A 55 g indoor drone stands on four of these, one under each motor. Each foot fixes itself in the floor of a plastic cup: the floor is 0.8 mm thick, about 11 mm across outside, and has a 3.0 mm hole in its centre. The motor's flat underside lies 1.0 mm above the floor's inner face, and the foot must keep the motor from sinking. Two leads, 0.6 mm thick, leave that underside 2.5 mm from the axis and must not be pinched. Expect landings on hard floors, with up to 1 J on a single foot, from 0 to 40 °C. The foot must not mark a floor, and it should push in by hand without glue. Quantity: 400,000 a year.

A soft landing and a snap fit can come from one material, so I mould the whole foot in TPE. The pad is 9.4 mm across and 1.5 mm thick, a little smaller than the cup, with its lower edge rounded to 0.7 mm. It softens an ordinary touchdown, but not the 1 J landing: even over the pad's whole 1.5 mm, that takes 1000 N·mm / 1.5 mm = 670 N on average, about 1,200 times the drone's weight. The drone's frame must flex to take the rest, so drop a whole drone 1.85 m onto one foot, at 0 °C too, before the tool is cut.

The peg's neck is 3 mm across and fills the hole. Above the floor it widens to a 3.7 mm barb, then tapers to 2.6 mm, which leads it in. The barb squeezes through the hole and also strips out of the mould, so the tool needs no slide.

The peg ends exactly 1.0 mm above the floor's inner face, so the motor stands on it. At its widest it reaches 1.85 mm from the axis, and the leads begin at 2.2 mm.

The part in FreeCAD (millimetres):

```python
"""Foot."""

import FreeCAD as App
import Part
from FreeCAD import Vector

MOTOR_LOW = 3.3
HOLDER_WALL = 0.8
FOOT_D, FOOT_H, PEG_D, PEG_BARB = 9.4, 1.5, 3, 0.35


def make_foot():
    """Soft pad; its barbed peg snaps through the cup's floor and keeps the motor from sinking.

    z = 0 is the pad's underside; the cup floor's inner face lies at 2.3 and the motor's underside at 3.3.
    """
    foot = Part.makeCylinder(FOOT_D / 2, FOOT_H)
    foot = foot.makeFillet(0.7, [e for e in foot.Edges if e.BoundBox.ZMax < 0.01])
    peg = Part.makeCylinder(PEG_D / 2, FOOT_H + HOLDER_WALL)
    barb_z = FOOT_H + HOLDER_WALL
    barb = Part.makeCone(PEG_D / 2 + PEG_BARB, (PEG_D - 0.4) / 2, MOTOR_LOW - barb_z, Vector(0, 0, barb_z))
    return foot.fuse(peg).fuse(barb).removeSplitter()


result = make_foot()
Part.show(result)
```
